- Drives a pool cleaner's left wheel, and swings sideways to reverse it.
- Datum: the wheel's inner face, with distances inboard.
- The wheel has a 120-tooth internal gear and an 86-tooth external one, module 1.25, 25 degrees, both 8 mm wide outboard of the datum. The shaft meets one at 67.5 mm from the wheel's axis, the other at 61.3 mm.
- A tilting bush, bore 10.25 mm, from 7 to 22 mm, carries the shaft and must hold it endwise.
- The inner end is driven by a hexagon socket, 8.6 to 8.8 mm across flats, from 139 to 148.8 mm. The shaft rocks there by 2.6 degrees about a point at 143.6 mm.
- It goes in from outside, through the bush.
- Torque: 0.16 N m in use, 1.14 N m jammed, at 125 rpm.
- Warm, gritty water.
- 20,000 a year.

Both gears and both distances fit a pinion of 12 teeth. Everything inboard of the bush must pass its 10.25 mm bore, so the shank is 10 mm and the hexagon 9.7 mm over its corners.

The hexagon is 8.4 mm across flats at the rocking point and falls to 7.2 mm on both sides, so it tilts in its socket without binding. A step on one side of the bush and a clip groove on the other hold the shaft endwise, with 0.2 mm of play at each.

The length of 155 mm needs stiffness, hence PBT with 30 % glass. A solid 10 mm bar would cool slowly and sink, so both ends are cored, and diamonds and triangles are cored through the middle from both mould halves.

The lattice and the clip groove are the weak places. A jam puts 168 N on the pinion, 17.8 mm beyond the bush's middle, and about 2.5 N m on the first diamond. That is some 90 MPa, plus torsion. The groove, 8 mm across, sees about 60 MPa before its notch effect. Both have to be tested.

The part in CadQuery (millimetres):

```python
"""Long shaft. z runs outboard from the pinion's inner end, 0.8 mm inboard of the wheel's inner face. Sizes in _X count from the cleaner's middle, 106 mm inboard of that face."""

from math import acos, cos, degrees, pi, radians, sin, sqrt, tan
import cadquery as cq

DRAFT = tan(radians(0.6))
PRESSURE_ANGLE = radians(25)
DRIVE_M = 1.25
PINION_W = 7.4
PINION_TEETH = 12
SECOND_X = 44  # the gear that carries the hexagon socket, beyond the cleaner's middle
SHAFT_D, STEP_R, HEX_AF, PINION_X, BALL_X = 10, 6.2, 8.4, 105.2, 6.4 - SECOND_X  # the step stays clear of the tips of both wheel gears
SHAFT_CLIP = (8, 16.3, 1)
SHAFT_CLIP_X = 82.8
SLIDE_X = 91.5
SLIDE_T = 15


def faceted(*levels):
    """A solid with flat faces through polygons whose sides are parallel from level to level."""
    sides = [(a[k - 1], a[k], b[k], b[k - 1]) for a, b in zip(levels, levels[1:]) for k in range(len(a))]
    faces = [
        cq.Face.makeFromWires(cq.Wire.makePolygon([cq.Vector(*p) for p in corners], close=True))
        for corners in (levels[0], levels[-1], *sides)
    ]
    return cq.Solid.makeSolid(cq.Shell.makeShell(faces))


def turned(points):
    """An outline of (r, z), revolved about z."""
    return cq.Workplane("XZ").polyline(points).close().revolve(360, (0, 0), (0, 1))


def post(r0, z0, r1, z1):
    """A cone or cylinder along z."""
    return turned([(0, z0), (r0, z0), (r1, z1), (0, z1)])


def polar(r, angle):
    return r * cos(radians(angle)), r * sin(radians(angle))


def hexagon(*levels):
    """A hexagon through levels of (across flats, z), with two corners on x."""
    return faceted(*([(*polar(af / sqrt(3), 60 * k), z) for k in range(6)] for af, z in levels))


def tooth_wire(module, teeth, z=0, thin=0.1, grow=0, tip=1, root=1.25):
    """Involute teeth, each thinned by so many modules for backlash. The first lies on x; grow adds stock for draft."""
    pitch = module * teeth / 2
    base, low, high = pitch * cos(PRESSURE_ANGLE), pitch - root * module + grow, pitch + tip * module + grow

    def half(r):
        angle = acos(min(base / r, 1))
        return degrees((pi / 2 - thin) / teeth + tan(PRESSURE_ANGLE) - PRESSURE_ANGLE - tan(angle) + angle + grow * (1 + sin(angle)) / (r * cos(angle)))

    radii = [low + (high - low) * k / 4 for k in range(5)]
    wire = cq.Workplane("XY", origin=(0, 0, z))
    for k in range(teeth):
        middle = 360 * k / teeth
        rise = [polar(r, middle - half(r)) for r in radii]
        fall = [polar(r, middle + half(r)) for r in radii[::-1]]
        wire = wire.lineTo(*rise[0]) if k else wire.moveTo(*rise[0])
        wire = wire.spline(rise[1:], includeCurrent=True).lineTo(*fall[0]).spline(fall[1:], includeCurrent=True)
    return wire.close().val()


def lattice(start, cells, pitch):
    """Diamonds and triangles cored through a shank, from start inward."""
    pockets, w, gap = [], SHAFT_D / 2 - 1.7, 1.9
    shapes = [[(0, -pitch / 2 + gap), (w - 0.9, 0), (0, pitch / 2 - gap), (0.9 - w, 0)]]
    corners = [[(s * 0.95, -pitch / 2), (s * w, -2 * gap + 1.1), (s * w, 2 * gap - 1.1 - pitch)] for s in (-1, 1)]
    for k in range(cells):
        for shape in shapes + corners * (k < cells - 1):
            cu, cv = (sum(p[i] for p in shape) / len(shape) for i in (0, 1))
            pockets.append(faceted(*([(cu + (u - cu) * f, y, start - (k + 0.5) * pitch + cv + (v - cv) * f) for u, v in shape] for y, f in ((-7, 1.09), (0, 1), (7, 1.09)))))
    return pockets


BALL_Z = BALL_X - PINION_X
LONG_END = BALL_Z - 4.4
LONG_CORES = [(2.6, PINION_W, 2.2, -24), (1.9, LONG_END, 1.7, -130.5)]

pinion = cq.Solid.makeLoft(
    [
        tooth_wire(DRIVE_M, PINION_TEETH),
        tooth_wire(DRIVE_M, PINION_TEETH, PINION_W, grow=-PINION_W * DRAFT),
    ],
    True,
)

# The step bears on one end of the rocking bush, and a clip on the other
r = SHAFT_D / 2
step = PINION_X - SLIDE_X - SLIDE_T / 2 - 0.2
foot = BALL_Z + 8
clip_r = SHAFT_CLIP[0] / 2
clip_z = SHAFT_CLIP_X - PINION_X
clip_top = clip_z + SHAFT_CLIP[2] + 0.1
shank = turned([
    (0, 0), (STEP_R, 0), (STEP_R, -step), (r, -step),
    (r, clip_top), (clip_r, clip_top), (clip_r, clip_z), (r, clip_z),
    (r, foot + 0.5), (r - 0.6, foot), (0, foot),
])
shaft = shank.union(cq.Workplane(obj=pinion))

# The crowned hexagon rocks in its socket
ball = hexagon((HEX_AF - 1.4, BALL_Z + 9), (HEX_AF - 1.2, BALL_Z + 5), (HEX_AF, BALL_Z + 1), (HEX_AF, BALL_Z - 1), (HEX_AF - 1.2, LONG_END))
shaft = shaft.union(cq.Workplane(obj=ball))

for core in LONG_CORES:
    shaft = shaft.cut(post(*core))
for pocket in lattice(-24.5, 6, 17.6):
    shaft = shaft.cut(cq.Workplane(obj=pocket))

result = shaft
```
